A processor cooler is pulled onto its socket by a frame behind its base plate. Datum: centre of the plate's back, z toward the processor, in mm.
- Plate: 35 (x) by 34.5. Four 2.1 holes at (±15, ±15.5), 2.5 deep, countersunk to 2.7 at the far end, hold it to the frame.
- Four 6 mm heat pipes lie between frame and plate, along x at y = ±3.2 and ±9.6, axes at z = -1. Past x = ±17 they bend away at radius 15. After its bend, the last follows a line from (±31.8, -9.6, -1) away from the processor and toward -y, 59° off the z axis.
- Four spring cups on an 80 square: lip 10 across and 0.8 thick, seated at z = -2.7; then a 9.38 knurl 2 long; then 9.2 across to z = 5.5.
- Load per cup: 69 N toward the processor; 96 N either way during fitting.
- Socket posts start at z = 7.3.
- 50,000 a year.

The load enters at four corners and must cross over the pipes, so I make an X with a bridging hub. At 50,000 a year a die-casting in A380 suits, with one pull and 2° of draft.

A tunnel 25.8 mm wide takes the pipes, with shallow saddles in its roof. The arms carry most bending near the hub, so they are 7 mm thick there and 3.7 mm at the cups. Each is a channel between two ribs, with a pocket at its root on the other side, which keeps the walls thin enough to cast. I estimate 95 MPa at 96 N, to be tested. Two arms are scalloped for the leaning pipe.

Each boss stands 4 mm above the arm, so the cup has 6.7 mm of bore below its ledge. The bore is 9.3 H7, so that the knurl bites by about 0.04 mm a side; a drilled hole could come out larger than the knurl. The counterbore for the lip is 10.2 mm wide and 1 mm deep. Four cast 2.1 mm pins are staked into the plate's countersinks.

The model, in CadQuery:

```python
"""Bracket."""

import math
import cadquery as cq

SCREW_PITCH = 80                # LGA2011 square loading frame: four M4 x 0.7 posts
HEIGHT = 124                    # pipe ends to contact face
BASE_X = 35
BASE_Y = 34.5
BASE_T = 4
STEP_W, STEP_H = 3.5, 1.5       # keeps the staked pins behind the contact face
PIN_X, PIN_Y = 30, BASE_Y - STEP_W
PIN_D, PIN_HEAD, PIN_CAP = 2.1, 2.7, 0.2    # staked, a pin fills hole and countersink and keeps a low cap
PIPE_D, PIPE_PITCH, BEND_R = 6, 6.4, 15
SOLDER_D = PIPE_D + 0.1         # the grooves, with room for solder
PIPE_DEPTH = 5                  # contact face to the pipes' axes
LEG_X = (32.5, 32.5, 32.5, 31.8)    # the last U is narrower: it nests in its neighbour and clears the screwdriver's way
LEANS = (0, 25, 44, 59)         # each U leans further toward -y
PIPE_Y = [(1.5 - i) * PIPE_PITCH for i in range(4)]
ARM_W, ARM_T, HUB_T = 12.2, 3.7, 7
SLOPE_FROM, SLOPE_TO, SLOPE_R = 30, 49.5, 20    # along the arm
WEB_R, ROOT_R, CORNER_R, EDGE_R = 10, 8, 1, 0.6
ROOT_Y = 14                     # the arms' roots flare away from the tunnel, clear of the pipes' bends
TUNNEL_W, TUNNEL_H = 25.8, 3.5  # the pipes lie in shallow saddles in its roof
DRAFT, CORE_DRAFT = 2, 6
BOSS_D, BOSS_H, BOSS_R = 11.4, 4, 0.3
PIPE_GAP = 1.3                  # two arms are scalloped where the last pipe passes behind them
BORE_D, SEAT_D, SEAT_DEPTH = 9.3, 10.2, 1   # the cup's bore, H7 for its knurl, and the seat of its lip
POCKET_W, POCKET_Y, POCKET_R, POCKET_TIP_R, FLOOR_R = 7.2, 16.7, 3, 2, 0.8
POCKET = ((0, 0, 34.3), (-4, 0.7, 30.5))            # mouth and floor: z, inset, end along the arm
CHANNEL = ((-2, 5, 36, 50), (-7.5, 7.8, 30, 50.6))    # floor and mouth: z, width, start and end along the arm
CHANNEL_R = 2
SEAT_Z = HEIGHT - BASE_T
PIPE_Z = HEIGHT - PIPE_DEPTH
CORNERS = [(sx * SCREW_PITCH / 2, sy * SCREW_PITCH / 2) for sx, sy in ((1, 1), (-1, -1), (-1, 1), (1, -1))]
PINS = [(sx * PIN_X / 2, sy * PIN_Y / 2) for sx in (-1, 1) for sy in (-1, 1)]


def rounded(sketch, *corners):
    """The sketch with its corners rounded, each given as point and radius."""
    for at, radius in corners:
        sketch = sketch.vertices(cq.selectors.NearestToPointSelector((*at, 0))).fillet(radius).reset()
    return sketch


def pipe_beds():
    """The four round beds of the pipes, from the face where base and bracket meet."""
    return (
        cq.Workplane("YZ")
        .pushPoints([(y, PIPE_Z - SEAT_Z) for y in PIPE_Y])
        .circle(SOLDER_D / 2)
        .extrude(BASE_X, both=True)
    )


def pocket_outline(inset, end):
    """Two sides along the arm, its outer end across it, and the inner side along the base's edge."""
    y, far, side = POCKET_Y + inset, end / math.sqrt(2), (POCKET_W - 2 * inset) / math.sqrt(2)
    tip = (y - side, y)
    corners = (y + side, y), (far + side / 2, far - side / 2), (far - side / 2, far + side / 2)
    return rounded(
        cq.Sketch().polygon([tip, *corners, tip]),
        (tip, POCKET_TIP_R - inset),
        *[(at, POCKET_R - 2 * inset) for at in corners],
    )


def bracket_quarter():
    """One arm with its share of the hub; z = 0 is the face that the base sits on."""
    end, side = SCREW_PITCH / 2, ARM_W / math.sqrt(2)
    left, right = (end - side / 2, end + side / 2), (end + side / 2, end - side / 2)
    web, root, corner = (BASE_Y / 2 - side, BASE_Y / 2), (ROOT_Y + side, ROOT_Y), (BASE_X / 2, TUNNEL_W / 2)
    outline = (
        cq.Workplane()
        .polyline([left, web, (-2, BASE_Y / 2), (-2, -2), (BASE_X / 2, -2), corner, root, right])
        .threePointArc((end + side / 2, end + side / 2), left)
        .close()
        .val()
    )
    plan = rounded(cq.Sketch().face(outline), (web, WEB_R), (root, ROOT_R), (corner, CORNER_R))
    arm = cq.Workplane().placeSketch(plan).extrude(-HUB_T, taper=DRAFT)

    # The arm thins from the hub to its boss
    slope = (SLOPE_FROM, -HUB_T), (SLOPE_TO, -ARM_T)
    profile = rounded(
        cq.Sketch().polygon(
            [(-ARM_W, -HUB_T), *slope, (SCREW_PITCH, -ARM_T), (SCREW_PITCH, 0), (-ARM_W, 0), (-ARM_W, -HUB_T)]
        ),
        *[(at, SLOPE_R) for at in slope],
    )
    arm = arm.intersect(
        cq.Workplane(cq.Plane((0, 0, 0), (1, 1, 0), (1, -1, 0))).placeSketch(profile).extrude(BASE_X, both=True)
    )
    # The rim of the back, without the lines across the arm where its slope begins and ends
    arm = (
        arm.faces()
        .filter(lambda face: face.normalAt().z < -0.9)
        .edges(-cq.selectors.ParallelDirSelector(cq.Vector(1, -1, 0)))
        .fillet(EDGE_R)
    )
    arm = (
        arm.union(cq.Workplane().moveTo(end, end).circle(BOSS_D / 2).extrude(BOSS_H, taper=DRAFT))
        .edges(cq.selectors.NearestToPointSelector((end, end, 0)))
        .fillet(BOSS_R)
        .edges(">Z")
        .fillet(EDGE_R)
    )

    # Root pocket on the processor's side
    pocket = (
        cq.Workplane()
        .placeSketch(*[pocket_outline(inset, far).moved(cq.Location((0, 0, z))) for z, inset, far in POCKET])
        .loft(ruled=True)
        .faces("<Z")
        .edges()
        .fillet(FLOOR_R)
    )
    # Channel between two ribs on the side away from the processor; its ramp follows the pocket's
    sections = [
        cq.Sketch()
        .rect(stop - start, width)
        .vertices()
        .fillet(CHANNEL_R)
        .reset()
        .moved(cq.Location(((start + stop) / 2, 0, z)))
        for z, width, start, stop in CHANNEL
    ]
    channel = (
        cq.Workplane(cq.Plane((0, 0, 0), (1, 1, 0), (0, 0, 1)))
        .placeSketch(*sections)
        .loft(ruled=True)
        .faces(">Z")
        .edges()
        .fillet(FLOOR_R)
    )
    quadrant = cq.Workplane().box(SCREW_PITCH, SCREW_PITCH, 4 * HUB_T, centered=(False, False, True))
    return arm.cut(pocket).cut(channel).intersect(quadrant)


def bracket_star():
    star = bracket_quarter().mirror("YZ", union=True).mirror("XZ", union=True)
    lean = math.radians(LEANS[-1])
    pipe_plane = cq.Plane((0, PIPE_Y[-1], PIPE_Z - SEAT_Z), (1, 0, 0), (0, math.sin(lean), math.cos(lean)))
    scallops = (
        cq.Workplane(pipe_plane)
        .pushPoints([(-LEG_X[-1], 0), (LEG_X[-1], 0)])
        .circle(PIPE_D / 2 + PIPE_GAP)
        .extrude(-2 * BEND_R)
    )
    return star.cut(scallops)


def pipe_tunnel():
    """The room under the hub, which bridges the pipes and traps them against the base."""
    mouth = TUNNEL_W / 2
    roof = mouth - TUNNEL_H * math.tan(math.radians(CORE_DRAFT))
    return (
        cq.Workplane("YZ")
        .polyline([(-mouth, 0), (-roof, -TUNNEL_H), (roof, -TUNNEL_H), (mouth, 0)])
        .close()
        .extrude(BASE_X, both=True)
        .edges("|X and <Z")
        .fillet(FLOOR_R)
        .union(pipe_beds())
    )


star, tunnel, head = bracket_star(), pipe_tunnel(), (PIN_HEAD - PIN_D) / 2
bracket = (
    star.cut(tunnel)
    .copyWorkplane(cq.Workplane(cq.Plane((0, 0, -ARM_T), (1, 0, 0), (0, 0, -1))))
    .pushPoints(CORNERS)
    .cboreHole(BORE_D, SEAT_D, SEAT_DEPTH)
)

# Four pins, staked into the base's countersinks
pin_top = BASE_T - STEP_H
pin = (
    cq.Workplane("XZ")
    .polyline([
        (0, 0),
        (PIN_D / 2, 0),
        (PIN_D / 2, pin_top - head),
        (PIN_HEAD / 2, pin_top),
        (PIN_HEAD / 2, pin_top + PIN_CAP),
        (0, pin_top + PIN_CAP),
    ])
    .close()
    .revolve(360, (0, 0, 0), (0, 1, 0))
)
for x, y in PINS:
    bracket = bracket.union(pin.translate((x, y, 0)))

result = bracket
```
